The voltage regulator of an alternator draws its 5 A, and reads the battery's voltage, through this part. It runs inside a plastic board. Datum: axis of a fixing, z 0 on the live aluminium lug's face, y up. Sizes in mm.

- Live lug: 19 across, with a hole of 11.5 at its face. It is pressed against this part with 0.8 kN.
- Through the hole passes an insulating sleeve, 10.4 across, round an earthed rivet.
- Regulator's contact at (18, 33.7), on the plane z 1. An M3 clinch nut there, with a 4.2 shank, is set from the z 0 side.
- Phase conductors occupy x above 10.5 as far up as y 2.5, and x above 17 as far up as y 27. Keep 1.5 from them.
- Drop below 10 mV, so that the reading stays true.
- 200,000 a year.

Both contact points can be reached in one plane, so the strap is flat: 1 mm brass C260, pierced and blanked in a single stroke and then tinned. Brass conducts less well than copper, but 5 A in 3 mm² is only 1.7 A/mm². Over about 35 mm the drop is 0.062 × 0.035 / 3 × 5 = 4 mV.

- A ring of 16.4 by 12.4 mm lies on the lug. It stays outside the hole's edge and about 1 mm clear of the sleeve. Its 90 mm² takes the clamp at 9 MPa.
- The 3 mm strip climbs at x 7, beside the phase conductors, and turns toward the regulator only at y 27. The least gap is 2 mm, below the eye.
- The eye is 9.4 mm across with a 4.2 mm hole for the nut's shank, which leaves 2.6 mm of metal round it.

CAD program (OpenSCAD, mm):

```openscad
// Supply strap.

$fn = 96;

MOUNT_PITCH = 85;  // the alternator's two M4 screws pass through the rivets and are tightened to 2.5 N m
LUGS = [[0, 0], [MOUNT_PITCH, 0]];
STRIP_T = 1;
STRAP_W = 3;
STRAP_KNEE = [7, 27];
NUT_HOLE = 4.2;
BOARD_LAND_R = [6.2, 8.2];
EYE_AT = [18, 33.7];
ARM_W = 9.4;

// the knee is rounded to a centreline radius of STRAP_W
heading = atan2(EYE_AT.y - STRAP_KNEE.y, EYE_AT.x - STRAP_KNEE.x);
turn = 90 - heading;
bend_at = STRAP_KNEE + STRAP_W * [1, -tan(turn / 2)];
bend_steps = 24;

module discs(places, d) {
    for (p = places)
        translate(p)
            circle(d = d);
}

// one long edge of the strap, at radius r round the bend
function edge(r) = concat(
    [[bend_at.x - r, STRAP_W]],
    [for (i = [0 : bend_steps])
        let (a = 180 - turn * i / bend_steps)
        bend_at + r * [cos(a), sin(a)]],
    [EYE_AT + (r - STRAP_W) * [cos(heading + 90), sin(heading + 90)]]
);

function reversed(points) = [for (i = [len(points) - 1 : -1 : 0]) points[i]];

module path() {
    polygon(concat(
        edge(STRAP_W + STRAP_W / 2),
        reversed(edge(STRAP_W - STRAP_W / 2))
    ));
}

module strap() {
    linear_extrude(STRIP_T)
        difference() {
            union() {
                path();
                discs([LUGS[0]], 2 * BOARD_LAND_R[1]);
                discs([EYE_AT], ARM_W);
            }
            discs([LUGS[0]], 2 * BOARD_LAND_R[0]);
            discs([EYE_AT], NUT_HOLE);
        }
}

strap();
```
